A camera head turns endlessly on top of a robot, and its wires run up through the axis. Design the rotating shaft. Heights are in mm from the underside of its drive wheel.

- The drive wheel has a 17.02 bore and fills 0 to 15. Its M3 set screw bears on the shaft at height 3 and must hold 0.3 N m.
- Two ball bearings, 17 bore and 5 wide, lie at 15 to 20 and 29 to 34. The fixed housing round them is 34 across and ends at 34.
- The head's frame sits on a flat face at 40.5. It has a 19.6 centre hole, and three M3 screws come from above on a 16 radius.
- A fixed slip ring, 12.4 in diameter, stands inside up to height 15.5.
- A knock pushes the head sideways with 60 N, 90 above the upper bearing.

The upper bearing goes on first, from below. Make 100 a year.

All the fits share one axis, so the spindle is turned from 6061-T6 bar. The slip ring decides the bore: 13 mm leaves 0.3 mm all round it, and a 2 mm wall at the wheel.

The outside steps up with height. The wheel's seat is 16.98 mm, so the bearings slide over it freely. Above it the journal is 17.01, a light press. A 19.5 mm collar stops the upper bearing and lifts the flange 1.5 mm clear of the fixed housing.

The flange is 44 mm across and 5 thick, with three M3 threads. A pilot 1.5 mm high centres the head's frame. The knock gives 60 N x 90 mm = 5.4 N m at the upper bearing, where the tube's modulus is 318 mm³, so the stress is only 17 MPa.

At height 3 a small flat is sunk 0.6 mm into the seat. The set screw's tip drops into it, and holds against both turning and pulling.

CAD program (FreeCAD, mm):

```python
"""Pan spindle."""

import math
import FreeCAD as App
import Part
from FreeCAD import Vector

LEAD_IN = 0.5
BASE_H = 22
RING_H = 34
HOOD_Z = BASE_H + RING_H + 0.5
HOOD_POST = 6
TOWER_H = 19
JOURNAL = 17.01
GEAR_SEAT = 16.98
JOURNAL_COLLAR = 19.5
GEAR_HUB = 5
GEAR_FACE = 7
GEAR_BOSS = 3
GEAR_L = GEAR_HUB + GEAR_FACE + GEAR_BOSS
TIP_D = 4
TIP_R = 7.9
TIP_Z = 3
SPINDLE_Z = BASE_H - GEAR_L
YOKE_T = 3
YOKE_Z = HOOD_Z - HOOD_POST - YOKE_T
SPINDLE_FLANGE, SPINDLE_FLANGE_T, SPINDLE_SCREW_R, SPINDLE_BORE, SPINDLE_PILOT = 44, 5, 16, 13, 1.5


def polar(radius, angle):
    return Vector(radius * math.cos(math.radians(angle)), radius * math.sin(math.radians(angle)), 0)


def turned(profile):
    """A body of revolution about z, from its corners (r, z)."""
    points = [Vector(r, 0, z) for r, z in profile]
    face = Part.Face(Part.makePolygon(points + points[:1]))
    return face.revolve(Vector(0, 0, 0), Vector(0, 0, 1), 360)


SPINDLE_SCREWS = [polar(SPINDLE_SCREW_R, angle) for angle in (0, 120, 240)]
SPINDLE_L = YOKE_Z - SPINDLE_Z


def journal(shoulder, bearings):
    """From a shaft's end to its collar: a slip fit for the wheel, then a light press for that length of bearings."""
    step = shoulder - bearings
    return [(GEAR_SEAT / 2 - LEAD_IN, 0), (GEAR_SEAT / 2, LEAD_IN), (GEAR_SEAT / 2, step - LEAD_IN), (JOURNAL / 2, step), (JOURNAL / 2, shoulder), (JOURNAL_COLLAR / 2, shoulder)]


TIP_SEAT = Vector(TIP_R, 0, TIP_Z)


def spindle_profile():
    """Outside of the pan spindle from its lower end, with the pilot for the yoke on top."""
    shoulder, flange = BASE_H + TOWER_H - SPINDLE_Z, SPINDLE_L - SPINDLE_FLANGE_T
    return [*journal(shoulder, TOWER_H), (JOURNAL_COLLAR / 2, flange), (SPINDLE_FLANGE / 2, flange),
            (SPINDLE_FLANGE / 2, SPINDLE_L), (JOURNAL_COLLAR / 2, SPINDLE_L), (JOURNAL_COLLAR / 2, SPINDLE_L + SPINDLE_PILOT)]


blank = turned([*spindle_profile(), (SPINDLE_BORE / 2, SPINDLE_L + SPINDLE_PILOT), (SPINDLE_BORE / 2, 0)])
holes = [Part.makeCylinder(3 / 2, SPINDLE_L + SPINDLE_PILOT, screw) for screw in SPINDLE_SCREWS]
tip = Part.makeCylinder(TIP_D / 2, JOURNAL, TIP_SEAT, Vector(1, 0, 0))
spindle = blank.cut([*holes, tip])

result = spindle
Part.show(result)
```
